- Holds a servo motor from inside a belt housing, and moves with it while the belt is tensioned. Datum: the motor's axis.
- Motor: four M8 screws on a 130 mm circle, at 45°. They come through slots in the housing's floor and reach 8.2 mm beyond it.
- Travel: 3 mm down, 2 mm up.
- Centre: a pulley with 67 mm flanges passes through.
- Guides in the floor: two 8 mm shoulders, 10 mm long, at (±20, -47) mm. They keep the plate in place when the motor is off.
- A jack screw pushes the lower edge up with about 440 N, some 60 mm below the axis.
- Housing walls: 61 mm to each side, 61.5 mm above. Lugs of 7 mm radius stand at (±61, -2.5) and (0, 61.5).
- An M4 earth screw needs a thread in it.
- 500 a year.

Four loose nuts would each have to be held from inside the housing, so one plate carries all the threads. It is cut by laser from S235, then drilled, tapped and zinc plated; a flat outline costs little to shape.

At 9.53 mm it gives the M8 screws their full 8.2 mm of thread. It also stays 0.5 mm thinner than the guides' shoulders are long, so it hangs there and still slides. The guide slots are 8.3 mm wide and allow the 5 mm of travel.

The plate is 112 mm wide, which leaves 6 mm of steel beside the outer threads. Three round bites, in both sides and the top, narrow it to 46 mm from the axis and clear the lugs at every position. A 72 mm window lets the pulley through.

Its foot lies 60 mm below the axis and gives the jack screw a straight edge to push on. The M4 earth thread sits at (42, -27).

The model, in CadQuery:

```python
"""Nut plate. It slides on two shoulder screws, which keep its threads behind the housing's slots when the motor is off"""

import math
import cadquery as cq

SLACKEN, TIGHTEN = 3, 2  # the motor's travel in its slots
PULLEY_WINDOW = 72
PLATE_W, PLATE_FOOT, PLATE_R, PLATE_T, PLATE_BITE_R, PLATE_WAIST = 112, 60, 8, 9.53, 50, 46
GUIDE_D = 8
GUIDE_PITCH, GUIDE_DROP, GUIDE_PLAY = 40, 47, 0.3
BOND_M = 4
PLATE_BOND = (42, -27)
MOTOR_CIRCLE, MOTOR_M = 130, 8  # the nearest catalogue flange, IEC 60072 FF130 with its pilot of 110
MOTOR_SQUARE = MOTOR_CIRCLE / math.sqrt(2)

guide_y = (SLACKEN - TIGHTEN) / 2 - GUIDE_DROP

plate = (
    cq.Workplane("XY")
    .moveTo(0, (PLATE_W / 2 - PLATE_FOOT) / 2)
    .rect(PLATE_W, PLATE_W / 2 + PLATE_FOOT)
    .extrude(PLATE_T)
    .edges("|Z")
    .fillet(PLATE_R)
    .faces(">Z")
    .workplane(origin=(0, 0, 0))
    .polarArray(PLATE_WAIST + PLATE_BITE_R, 0, 180, 3)
    .circle(PLATE_BITE_R)
    .cutThruAll()
    .pushPoints([(0, 0)])
    .hole(PULLEY_WINDOW)
    .pushPoints([(-GUIDE_PITCH / 2, guide_y), (GUIDE_PITCH / 2, guide_y)])
    .slot2D(SLACKEN + TIGHTEN + GUIDE_D + GUIDE_PLAY, GUIDE_D + GUIDE_PLAY, 90)
    .cutThruAll()
    .pushPoints([(s * MOTOR_SQUARE / 2, t * MOTOR_SQUARE / 2) for s, t in ((1, 1), (-1, 1), (-1, -1), (1, -1))])
    .hole(MOTOR_M)
    .pushPoints([PLATE_BOND])
    .hole(BOND_M)
)

result = plate
```
